- Job: split and cool the arc in the chute of a 2,000 A air circuit breaker. Seventeen of these plates stand in a fan above each pole's contacts.
- The arc comes from below, off contacts 64 mm wide, and must be drawn up into the stack.
- Two insulating cheeks, 3 mm thick and 75 mm apart, carry the plates. For each plate, each cheek has two upright slots of 11.1 x 1.7 mm, centred 16 and 56 mm above the stack's lower edge.
- The plates also hold the two cheeks together as one cassette.
- Neighbouring plates stand 0.6° apart, at a pitch of 4.8 mm along the lower edge.
- A baffle lies 75 mm above that edge. Gas has to pass between the plates and reach it.
- Duty: breaking up to 80 kA at 690 V.
- Volume: 102,000 a year.

Steel is chosen for its magnetism: the arc's own field pulls it toward iron, which copper or brass wouldn't do. Plain DC01 sheet is enough, and at 102,000 a year a blanking tool pays.

The V-shaped notch makes use of that pull. It is about 58 mm wide at the mouth, nearly the width of the contacts, and about 29 mm deep. An arc that enters anywhere along the mouth is drawn toward the middle and up, where unbroken steel begins.

The plate is 1.5 mm thick. At a pitch of 4.8 mm that leaves 3.3 mm for gas at the lower edge, and more higher up, since the plates fan out. It is 72 mm high, so 3 mm stay free below the baffle.

Two tabs a side, 10 mm wide, go through the cheeks' slots. Their ends are staked to heads 13 mm wide, which can't pass back through 11.1 mm. So the plates themselves tie the cassette together, without screws near the arc.

The part in FreeCAD (millimetres):

```python
"""Arc plate."""

import math
import FreeCAD as App
import Part
from FreeCAD import Vector

SIDES = (-1, 1)
CHUTE_CHEEK_T = 3
ARC_PLATE_T = 1.5
CHUTE_HALF = 37.5
ARC_TAB, STAKED_HEAD = 10, (13, 1.2)
ARC_TABS = (16, 56)
ARC_NOTCH = [(0, 30, 3), (28, 0, 2)]


def outline(*corners):
    """A polygon of corners (u, v), or (u, v, radius) where they are rounded."""
    points = [Vector(corner[0], 0, corner[1]) for corner in corners]
    runs = []
    for i, corner in enumerate(corners):
        tip, radius = points[i], corner[2] if len(corner) > 2 else 0
        if radius:
            a = (points[i - 1] - tip).normalize()
            b = (points[(i + 1) % len(points)] - tip).normalize()
            half = a.getAngle(b) / 2
            leg = radius / math.tan(half)
            middle = (a + b).normalize() * (radius / math.sin(half) - radius)
            runs.append((tip + a * leg, tip + middle, tip + b * leg))
        else:
            runs.append((tip,))
    edges = []
    for run, following in zip(runs, runs[1:] + runs[:1]):
        if len(run) == 3:
            edges.append(Part.Arc(*run).toShape())
        if (following[0] - run[-1]).Length > 1e-6:
            edges.append(Part.LineSegment(run[-1], following[0]).toShape())
    return Part.Face(Part.Wire(edges))


def chute_plate(wide, long, foot):
    """A plate whose tabs end, outside the cheeks, in heads of that size; foot is half of its lower edge, from the middle."""
    cheek = CHUTE_HALF + CHUTE_CHEEK_T
    tabs = []
    for z in ARC_TABS:
        tabs += [
            (CHUTE_HALF, z - ARC_TAB / 2),
            (cheek, z - ARC_TAB / 2),
            (cheek, z + ARC_TAB / 2),
            (CHUTE_HALF, z + ARC_TAB / 2),
        ]
    middle, *half = [*foot, (CHUTE_HALF, 0, 2), *tabs, (CHUTE_HALF, 72, 2)]
    face = outline(middle, *half, *[(-x, *rest) for x, *rest in half[::-1]])
    face.translate(Vector(0, -ARC_PLATE_T / 2, 0))
    plate = face.extrude(Vector(0, ARC_PLATE_T, 0))
    heads = [
        Part.makeBox(long, ARC_PLATE_T, wide,
                     Vector(s * (cheek + long / 2) - long / 2, -ARC_PLATE_T / 2, z - wide / 2))
        for s in SIDES for z in ARC_TABS
    ]
    return plate.multiFuse(heads).removeSplitter()


def arc_plate(wide, long):
    """Its notch draws the arc in."""
    return chute_plate(wide, long, ARC_NOTCH)


result = arc_plate(*STAKED_HEAD)
Part.show(result)
```
